The floor of a robot's turret has a round hand opening over the bolts of its main joint. A thin lid closes it, and this part seals the lid. Coolant and chips fall on it, and the arm is rated IP67.

What it meets:
- a milled face round an opening of 160 mm;
- a flat aluminium lid, 196 mm across and only 3 mm thick;
- six M5 screws on a 180 mm circle, the first at 30° from straight ahead;
- at each screw a steel washer, 10 mm across and 1 mm thick, that lies between face and lid and sets their distance.

The screws are 90 mm apart, and the lid must not bow between them. The joint is opened for service now and then. Needed: 1,500 a year.

A 3 mm lid on screws 90 mm apart can't press solid rubber evenly; it would lift in between. Closed-cell NBR foam needs far less force and takes up no water, so it suits both the lid and the coolant.

The sheet is 1.5 mm thick. The washers stop the lid at 1 mm, which squeezes the foam by a third however hard the screws are tightened.

The ring is 196 mm outside, flush with the lid, and 162 mm inside, so that it stays 1 mm back from the opening. Six 10 mm holes let the washers lie in the foam, with 4 mm of seal left inside each hole and 3 mm outside.

It is cut in one stroke on a steel-rule die, a cheap tool for a flat shape.

CAD program (OpenSCAD, mm):

```openscad
/*
Hatch gasket, drawn unsqueezed.

x points straight ahead and z up. The origin is on the opening's axis, 450 mm below the milled face.
*/

$fn = 360;

FOAM = 1.5;      // the thin covers have gaskets of closed-cell foam,
FOAM_STOP = 10;  // and are drawn down onto washers that lie in them
HATCH = 196;
HATCH_SEAT = 450;
LAND = 17;
SCREW_CIRCLE = 180;
SCREW_COUNT = 6;
SCREW_START = 30;

module bolt_circle(d, count, start = 0) {
    for (k = [0 : count - 1])
        rotate(start + 360 * k / count)
            translate([d / 2, 0])
                children();
}

translate([0, 0, HATCH_SEAT])
    linear_extrude(height = FOAM)
        difference() {
            circle(d = HATCH);
            circle(d = HATCH - 2 * LAND);
            bolt_circle(SCREW_CIRCLE, SCREW_COUNT, SCREW_START)
                circle(d = FOAM_STOP);
        }
```
